Design the seat between a drone's curved belly and its flat landing spring.

Datum: the centre of the spring's top face, x across, y aft, in mm. The spring is a level strip, 70 wide in y and 3 thick, running across the aircraft. Four M3 screws hold it from below, at x ±34 and y ±40.5, through ears that are 11 wide and reach to y ±46. Above the spring's top the belly lies at these heights:

| | y −46 | y 0 | y 46 |
|---|---|---|---|
| x 0 | 3.0 | 3.6 | 5.9 |
| x ±34 | 6.7 | 7.9 | 11.2 |

Inside the belly, two fore-and-aft beams stand at x ±34. They are the only places that can take the landing load.

A 12 kg touchdown at 1.5 m/s over 29 mm of stroke pushes up with 12 × 1.5² / 0.029 = 930 N. Between the beams the spring must stay free to flex. It works outdoors, among grit and wet grass. One per aircraft, 100 a year.

Only the beams may take the load, so the seat is really two rails. Each is 9 mm wide and lies under its beam. With 465 N over 9 × 70 mm the mean pressure is 0.74 MPa, which PA12 carries easily. But the spring tilts as it bends, and then bears on the rail's outer edge. PA12 yields at about 45 MPa, so that edge beds in until 465 / (70 × 45) = 0.15 mm of its width carries the load. That small flat does no harm.

Between the rails the part is open for 59 mm, and the spring's middle can flex there. Thin bars, 3 mm wide, join the rails beyond both edges of the spring. They keep the spacing right while the part is glued on, and make it one piece instead of two.

The underside is flat. The top follows the belly with 0.1 mm for glue, so the rails grow from about 6.6 mm high in front to 11 behind. That double-curved face is why I print it in PA12 powder. It is painted like the belly.

Each screw has a brass insert in a 4 mm hole. The front holes are the shortest, and they still hold the 5.7 mm insert.

The model, in build123d:

```python
"""Gear pad, between the belly of the pod and the landing spring, which is called the bow here.

x runs across, y aft and z up; the centre of the spring's top face lies at (0, 150, 42)."""

import math
from bisect import bisect
from functools import cache
from itertools import accumulate
from build123d import *

SEAM = 0.1  # glue line or play between flat faces
DRAFT = 2
POD = [(-533, 60, 50, 156, 2.3), (-430, 69, 49, 167, 2.4), (-380, 77, 46, 185, 2.45), (-320, 85, 45, 200, 2.5), (-230, 92, 45, 212, 2.6),
       (-140, 94, 45, 215, 2.7), (-20, 94, 45, 215, 2.7), (90, 89, 45, 212, 2.7), (170, 79, 46, 205, 2.6), (240, 65, 55, 194, 2.5),
       (300, 49, 76, 180, 2.3), (335, 35, 99, 171, 2), (360, 17, 121, 155, 2)]
NOSE_DOME = 95
BOW_Y = 150
BOW_W = 70
BOW_TOP = 42
GEAR_X = 34
GEAR_RAIL = 9
BOW_EAR = 11
BOW_SCREWS = [(sx * GEAR_X, sy * (BOW_W + BOW_EAR) / 2) for sy in (-1, 1) for sx in (-1, 1)]


def faired(rows, count):
    """Rows at even steps, on curves that pass through the given ones and never overshoot them."""
    steps = [math.hypot(b[0] - a[0], 2 * max(abs(v - u) for u, v in zip(a[1:4], b[1:4]))) for a, b in zip(rows, rows[1:])]
    rates = [[(v - u) / h for u, v in zip(a, b)] for a, b, h in zip(rows, rows[1:], steps)]
    slopes = [rates[0], *([2 * p * q / (p + q) if p * q > 0 else 0 for p, q in zip(a, b)] for a, b in zip(rates, rates[1:])), rates[-1]]
    out = []
    for i in range(count):
        s, k = i * sum(steps) / (count - 1), 0
        while k < len(steps) - 1 and s > steps[k]:
            s, k = s - steps[k], k + 1
        t, h = s / steps[k], steps[k]
        out.append([(1 + 2 * t) * (1 - t) ** 2 * a + t * (1 - t) ** 2 * h * p + t * t * (3 - 2 * t) * b + t * t * (t - 1) * h * q
                    for a, b, p, q in zip(rows[k], rows[k + 1], slopes[k], slopes[k + 1])])
    return out


def domed(rows, depth, inset, count):
    """Rows (y, half width, bottom, top, fullness) closed by a dome in front, and moved in by inset square to the surface."""
    y, half, low, high, n = rows[0]
    mid = (low + high) / 2
    dome = [(y + depth * (1 - math.sqrt(1 - f * f)), half * f, mid + (low - mid) * f, mid + (high - mid) * f, 2 + (n - 2) * f)
            for f in (0.04, 0.12, 0.2, 0.3, 0.4, 0.5, 0.6, 0.7, 0.8)]
    fine = faired([*dome, *rows[1:]], 400)
    if not inset:
        return faired(fine, count)
    sides = []
    for i, way in ((1, -1), (2, 1), (3, -1)):
        leans = [math.atan2(b[i] - a[i], b[0] - a[0]) for a, b in zip([fine[0], *fine], [*fine[1:], fine[-1]])]
        sides.append([(r[0] - way * inset * math.sin(t), r[i] + way * inset * math.cos(t)) for r, t in zip(fine, leans)])
    ys = [*(p[0] for p in sides[0][:-1]), fine[-1][0] + 1]
    return faired([(y, *(between(side, y) for side in sides), r[4]) for y, r in zip(ys, fine)], count)


def between(points, x):
    """The value at x on the polyline through points."""
    k = min(max(bisect([p[0] for p in points], x), 1), len(points) - 1)
    (x0, y0), (x1, y1) = points[k - 1], points[k]
    return y0 + (y1 - y0) * (x - x0) / (x1 - x0)


def arch(centre, across, up, n):
    """Half a superellipse from centre + across over centre + up; it leans in from both ends by the draft."""
    lean = math.tan(math.radians(DRAFT)) * up.length / across.length
    turns = [k * math.pi / 200 for k in range(201)]
    rise = [math.sin(t) ** (2 / n) if 0 < k < 200 else 0 for k, t in enumerate(turns)]
    fine = [((1 - lean * r) * math.copysign(abs(math.cos(t)) ** (2 / n), math.cos(t)), r) for t, r in zip(turns, rise)]
    run = [0, *accumulate(math.hypot((b[0] - a[0]) * across.length, (b[1] - a[1]) * up.length) for a, b in zip(fine, fine[1:]))]
    points = [centre + across * between([(s, p[0]) for s, p in zip(run, fine)], run[-1] * k / 12)
              + up * between([(s, p[1]) for s, p in zip(run, fine)], run[-1] * k / 12) for k in range(13)]
    ways = [(up * way - across * lean).normalized() * (run[-1] / 12) for way in (1, -1)]
    return Edge.make_spline(points, ways, parameters=list(range(13)), scale=False)


def skirted(edge, down, flare):
    """An open half section, closed by a skirt that runs on past the parting plane."""
    a, b = edge @ 0, edge @ 1
    out = (b - a).normalized() * flare
    corners = [b, b + down + out, a + down - out, a]
    return Wire([edge, *(Edge.make_line(p, q) for p, q in zip(corners, corners[1:]))])


@cache
def pod_body(inset=0, side=0, past=1):
    """The pod inside a wall of inset; side 1 or -1 gives its left or right half, with a skirt past the centre plane."""
    wires = []
    for y, half, low, high, n in domed(POD, NOSE_DOME, inset, 44):
        arches = [arch(Vector(0, y, (low + high) / 2), Vector(0, 0, (high - low) / 2), Vector(s * half, 0, 0), n) for s in ([side] if side else (1, -1))]
        wires.append(skirted(arches[0], Vector(-side * past, 0, 0), 0.1 * past) if side else Wire(arches))
    return Solid.make_loft(wires)


def rod(d, start, end):
    start, end = Vector(start), Vector(end)
    return Solid.make_cylinder(d / 2, (end - start).length, Plane(start, z_dir=end - start))


def bore(d, start, end):
    """A round hole in the piece that is being built."""
    add(rod(d, start, end), mode=Mode.SUBTRACT)


length = BOW_W + 2 * BOW_EAR
with BuildPart() as pad:
    with BuildSketch(Plane.XY.offset(BOW_TOP)):
        with Locations((0, BOW_Y)):
            RectangleRounded(2 * GEAR_X + GEAR_RAIL, length, 3)
            RectangleRounded(2 * GEAR_X - GEAR_RAIL, length - 6, 2, mode=Mode.SUBTRACT)
    extrude(amount=20)
    add(pod_body(-SEAM), mode=Mode.SUBTRACT)
    for x, y in BOW_SCREWS:
        bore(4, (x, BOW_Y + y, BOW_TOP), (x, BOW_Y + y, BOW_TOP + 20))

result = pad.part
```
